- Links a servo's horn to the trigger lever of a spray gun. It only ever pulls.
- Each end goes on a pin with a neck 4 mm across and 1.8 mm long. The two pins are parallel and 51.05 mm apart, and both necks lie at the same height.
- The pins' heads are at least 6 mm across and are fitted after the link.
- In one pull the horn turns 42° and the trigger 13°, so both ends must swivel.
- Greatest pull: 31 N.
- It must not slip off a neck sideways when slack.
- Paint mist and gun wash; 30 a year.

A link that only pulls can be a plain wire with an eye at each end: two strokes on a bending jig, and no joints to buy.

The neck is 1.8 mm long, which leaves 0.4 mm of play for 1.4 mm wire. Each eye is 4.1 mm inside, so it swivels on the 4 mm neck.

The straight part runs off at a tangent, 2.75 mm beside the line between the pins. The pull therefore bends the wire: 31 × 2.75 = 85 N·mm over a section modulus of 0.27 mm³ is about 315 MPa, and tension adds 20. Soft wire would slowly open out; 301 spring wire stays well inside its elastic range.

Each eye wraps 300°. The gap between its end and the straight part is about 0.3 mm, far less than the neck, so a slack wire can't come off until a pin is undone.

The part in OpenSCAD (millimetres):

```openscad
// Pull wire.

$fn = 96;

// A point of a lever, turned by angle and set on its pivot.
function swung(point, angle, about = [0, 0]) = [
    about[0] + point[0] * cos(angle) - point[1] * sin(angle),
    about[1] + point[0] * sin(angle) + point[1] * cos(angle)
];

PIVOT = [73, 20];
TRIGGER_LEAN = 7;
BALL_AT = [21.3, -76.8];
SERVO = [32, -44];
SERVO_SHAFT = 10.25;
SHAFT = [SERVO[0] + SERVO_SHAFT, SERVO[1]];
HORN_R = 25;
HORN_ANGLE = 28;
WIRE_D = 1.4;
NECK_D = 4;
EYE_WRAP = 300;
EYE_R = (NECK_D + WIRE_D) / 2 + 0.05;
HORN_PIN_AT = swung([0, -HORN_R], HORN_ANGLE, SHAFT);
STUD_AT = swung(BALL_AT, TRIGGER_LEAN, PIVOT);
WIRE_L = norm(HORN_PIN_AT - STUD_AT);

eps = 0.01;

// An open eye, wrapped counterclockwise from the top.
module eye() {
    rotate([0, 0, 90])
        rotate_extrude(angle = EYE_WRAP)
            translate([EYE_R, 0])
                circle(d = WIRE_D);
}

union() {
    eye();
    translate([-eps, EYE_R, 0])
        rotate([0, 90, 0])
            cylinder(d = WIRE_D, h = WIRE_L + 2 * eps);
    translate([WIRE_L, 0, 0])
        mirror([1, 0, 0])
            eye();
}
```
